A sprung, upright locking pin couples a tractor to its cart. This part sits on the pin's stem, sets how far the pin drops, and gives a hand-turned lever something to lift.

From the pin's axis, heights from the top of the fixed bush that guides it:
- The stem is 9.95 mm. A retaining clip, 16 mm across, sits on it with its underside at 20 mm.
- The part comes to rest on the bush, whose flat top is 20.5 mm across.
- The lever's plate lies 13.9 to 16.1 mm behind the axis. At rest it reaches up to 16.5 mm; its tip then rises by about 24 mm and ends 19 mm to one side.
- Spring force: up to 23 N, always off centre.
- It must not jam on the stem. Damp air, no greasing.
- 200 a year.

The heights are given by the clip and the lever, so the part becomes a long hub with a flange on top. The hub is 20 mm high and fills the space from bush to clip. The flange is 3 mm thick, which puts its underside at 17 mm, 0.5 mm above the resting lever.

The lever's last contact is at 19 mm to the side and up to 16.1 mm behind, 25 mm from the axis. A flange of 52 mm diameter still covers that. Being round, it works however the cap turns on the stem.

The lift is off centre, so the cap wants to tilt. A 10.2 mm bore over the full 20 mm allows less than 1°, and 23 N at 25 mm then presses on the stem with only about 29 N. The hub is 16 mm outside and stays almost 6 mm clear of the lever.

It is turned and drilled from bar in one set-up. Free-cutting steel suits that and wears well against the lever; zinc keeps off the rust.

CAD program (CadQuery, mm):

```python
"""Hitch cap. The pin hangs on it, and the release lever lifts it by its flange"""

import cadquery as cq

HITCH_STEM = 10
BUSH_TOP = 117
CAP_D, CAP_T, CAP_HUB, CAP_H = 52, 3, 16, 20

CLIP_Z = BUSH_TOP + CAP_H
CAP_BORE = HITCH_STEM + 0.2

result = (
    cq.Workplane("XY", origin=(0, 0, BUSH_TOP))
    .circle(CAP_HUB / 2)
    .extrude(CAP_H)
    .union(cq.Workplane("XY", origin=(0, 0, CLIP_Z - CAP_T)).circle(CAP_D / 2).extrude(CAP_T))
    .cut(cq.Workplane("XY", origin=(0, 0, BUSH_TOP)).circle(CAP_BORE / 2).extrude(CAP_H))
)
```
